This is the storage floor of a bed box, the surface that people see when they lift the lid. It holds 500 N of bedding, and now and then someone steps on it: allow 800 N on a patch of 100 mm, anywhere between the supports.

Taking the centre of the box as datum, the space inside the cloth-covered walls is 1342 x 1842 mm with corners of 99 mm radius. A ledge 20 mm wide runs along the straight part of each wall. Five bearers, 20 mm wide, cross the box at 0, ±300 and ±600 mm along its length. All these tops are level. Every millimetre of floor thickness is lost to storage, and the whole bed is short of mass to spare. The bedroom is dry. Yearly number: 400.

The widest gap is at the ends: from the last bearer to the end ledge is 291 mm clear. With 800 N on 100 mm, a strip as wide as the span bends with 400 x (145.5 - 25) = 48,200 N·mm. In 6 mm plywood that is about 28 MPa, and plywood breaks at 40 to 60. I stay at 6 mm, which weighs about 10 kg.

I make it in one piece, 1338 x 1838 mm, so no joint shows and none has to fall on a bearer. It fits a 3050 x 1525 sheet, bought with a stained and lacquered face. A laser cuts the outline, and its dark edge faces the walls.

A gap of 2 mm all round lets the panel drop in past the velvet; the corners follow at 97 mm radius. It still lies on 18 mm of each ledge. Nothing fastens it, so it has no holes.

The model, in CadQuery:

```python
"""Floor."""

import cadquery as cq

WIDTH = 1400
LENGTH = 1900
CORNER_R = 128
CLOTH = 1
FOAM = 5
WALL = 22
CORE = CLOTH + FOAM  # inset of the walls and of the lid frame
INSIDE = CORE + WALL + CLOTH
FLOOR_T, FLOOR_GAP = 6, 2  # stained plywood, one piece from a 3050 x 1525 sheet


def outline(inset):
    """The bed's plan."""
    return (
        cq.Sketch()
        .rect(WIDTH - 2 * inset, LENGTH - 2 * inset)
        .vertices()
        .fillet(CORNER_R - inset)
        .reset()
    )


inset = INSIDE + FLOOR_GAP
z0 = 0
z1 = FLOOR_T

result = cq.Workplane("XY", origin=(0, 0, z0)).placeSketch(outline(inset)).extrude(z1 - z0)
```
